- Top plate of a drone's tail: it ties three arm mounts and two side webs together.
- Datum: centre plane x = 0, aircraft's centre y = 0, z = 0 on top of the mounts.
- M5 at the side mounts: (±175.4, 254.6), (±193.2, 205.7), (±130.3, 238.2), (±148.1, 189.3), (±161.7, 221.9). Rear mount: (±26, 263), (±26, 311), (0, 287). Webs: (±156, 88), (±156, 110), (±156, 154).
- A cover needs M3 threads at (±161.7, 245.3), (±176.8, 204), (±60, 322).
- A tank's sump passes through: x ±82, y 90 to 240. The tank's floor lies at z = 4.5.
- An antenna cable rises at (84, 284) through a 10 mm grommet.
- Housing walls surround it: (±163.5, 76.5), (±163.5, 204), (±106, 326), (0, 359), with 71 mm wide ears over the side mounts, whose end walls lie 13.5 mm beyond the outer M5 holes.
- Each side arm pushes inward with 2.4 kN.
- Outdoors, fertiliser mist; 300 yearly.

Everything here lies in one plane, so the deck is a laser-cut plate of 6061-T6, anodised against fertiliser. At 3 mm it leaves 1.5 mm under the fuel tank and gives the M3 cover screws six turns of thread.

The side arms' push crosses behind the sump's window. The narrowest place is at the cable hole, with about 80 mm of plate: 2,400 N / (80 × 3) = 10 MPa. The push enters at the side mounts, about 65 mm ahead of this strip's middle, so it also bends the strip in its plane. With 90 mm from window to rear edge that adds 2,400 × 65 / (3 × 90² / 6) = 39 MPa. If the strip takes it all, the window's edge sees 49 MPa, a fifth of the alloy's yield of 240 MPa. Thickness is set by threads and room, not by stress.

The window measures 170 x 156 mm, 3 mm clear of the sump all round, with 8 mm corners. The outline stays about 1.5 mm inside the housing's side walls, so the plate drops in from above. The M5 holes are 5.5 mm.

CAD program (FreeCAD, mm):

```python
"""Tail deck."""

import FreeCAD as App
import Part
from FreeCAD import Vector

SIDE_ROTOR = (890, 487)
CENTRE_ROTOR = 852
SWEEP = 20  # of the side arms, from square; all six motors stand upright
SIDE_REACH, CENTRE_REACH = 733, 479  # from the fold's thread to the rotor
DECK = 3
FLOOR = 3.5
WALL = 2.5
RAIL_X = 156
RAIL_HIGH = 640
CLAMP_BOLT = 26
TAIL_CLAMP = (28, 28)  # below and above the arm's axis
SIDE_STATIONS, CENTRE_STATIONS = (-18, -66), (-62, -110)  # of the two clamps along a root
REAR_Z = RAIL_HIGH + FLOOR + TAIL_CLAMP[0]
TAIL_FRONT = 74
EAR_HALF = 38
EAR_FACE = -2
EAR_DEPTH = 100
TAIL_BOLT_Y = 88
COVER_EAR_SCREWS, COVER_BACK_SCREW = ((-34, 22), (-34, -22)), (60, 322)
HEADING_WAY = (84, 284)
HEADING_WAY_D = 10
LEG_Y = 132
SOCKET_BOLT_Y = 22
BLEND = 3
FUEL_SUMP = (82, 90, 240, RAIL_HIGH + 12)  # half width, front, back, bottom
CLEAR = {3: 3.4, 4: 4.5, 5: 5.5, 6: 6.6}
SIDES = (-1, 1)


def both(points):
    """The points and their images across the centre plane."""
    return [(s * p[0], *p[1:]) for p in points for s in SIDES]


def whole(half):
    """A closed outline from its right half."""
    return [*half, *((-x, y) for x, y in reversed(half) if x)]


def prism(points, height):
    """A polygon in the XY plane, extruded upward."""
    corners = [Vector(x, y, 0) for x, y in points]
    return Part.Face(Part.makePolygon([*corners, corners[0]])).extrude(Vector(0, 0, height))


def upright(shape):
    """The vertical edges of a flat shape."""
    return [e for e in shape.Edges if e.BoundBox.ZLength > 1]


class Arm:
    """Where an arm lies: root (level)."""

    def __init__(self, rotor, heading):
        side = rotor[0] != 0
        reach = SIDE_REACH if side else CENTRE_REACH
        stations = SIDE_STATIONS if side else CENTRE_STATIONS
        drive = App.Placement(Vector(*rotor), App.Rotation(Vector(0, 0, 1), heading))
        self.root = drive * App.Placement(Vector(-reach, 0, 0), App.Rotation())
        self.bolts = [point(self.root, x, s * CLAMP_BOLT, 0)[:2] for x in stations for s in SIDES]
        self.bolts.append(point(self.root, sum(stations) / 2, 0, 0)[:2])  # keys the root in shear; its lock nut is only run up


def point(place, x, y, z):
    p = place.multVec(Vector(x, y, z))
    return (p.x, p.y, p.z)


REAR_RIGHT = Arm((*SIDE_ROTOR, REAR_Z), SWEEP)
ARMS = [REAR_RIGHT,
        Arm((0, CENTRE_ROTOR, REAR_Z), 90),
        Arm((-SIDE_ROTOR[0], SIDE_ROTOR[1], REAR_Z), 180 - SWEEP)]
TAIL_BOLTS = [p for arm in ARMS for p in arm.bolts]
RAIL_BOLT_Y = (LEG_Y - SOCKET_BOLT_Y, LEG_Y + SOCKET_BOLT_Y)
TAIL_RAIL_BOLTS = both([(RAIL_X, y) for y in (*RAIL_BOLT_Y, TAIL_BOLT_Y)])
COVER_SCREWS = both([*(point(REAR_RIGHT.root, x, y, 0)[:2] for x, y in COVER_EAR_SCREWS), COVER_BACK_SCREW])


def ear_plan(arm, inset=0):
    """The ear of a housing round a side arm's root."""
    return [point(arm.root, x, s * (EAR_HALF - inset), 0)[:2] for x, s in ((-EAR_DEPTH, -1), (EAR_FACE - inset, -1), (EAR_FACE - inset, 1), (-EAR_DEPTH, 1))]


def plate(half, ear, thickness, bores, windows=()):
    """A flat plate from the right half of its outline, with the ears of an arm pair, round holes and rounded windows."""
    ears = [prism(ear, thickness), prism([(-x, y) for x, y in reversed(ear)], thickness)]
    flat = prism(whole(half), thickness).multiFuse(ears).removeSplitter()
    flat = flat.makeFillet(3, upright(flat))
    cutters = []
    for x, y, w, h in windows:
        window = Part.makeBox(w, h, thickness + 2, Vector(x - w / 2, y - h / 2, -1))
        cutters.append(window.makeFillet(8, upright(window)))
    for d, points in bores:
        for x, y in points:
            cutters.append(Part.makeCylinder(d / 2, thickness + 2, Vector(x, y, -1)))
    return flat.cut(cutters)


half = [(162, TAIL_FRONT + 4), (162, 203.5), (105, 324), (0, 357)]
bay = (0, (FUEL_SUMP[1] + FUEL_SUMP[2]) / 2, 2 * FUEL_SUMP[0] + 2 * BLEND, FUEL_SUMP[2] - FUEL_SUMP[1] + 2 * BLEND)

result = plate(half, ear_plan(REAR_RIGHT, WALL + 1.2), DECK, [(CLEAR[5], TAIL_BOLTS + TAIL_RAIL_BOLTS), (3, COVER_SCREWS), (HEADING_WAY_D, [HEADING_WAY])], [bay])
Part.show(result)
```
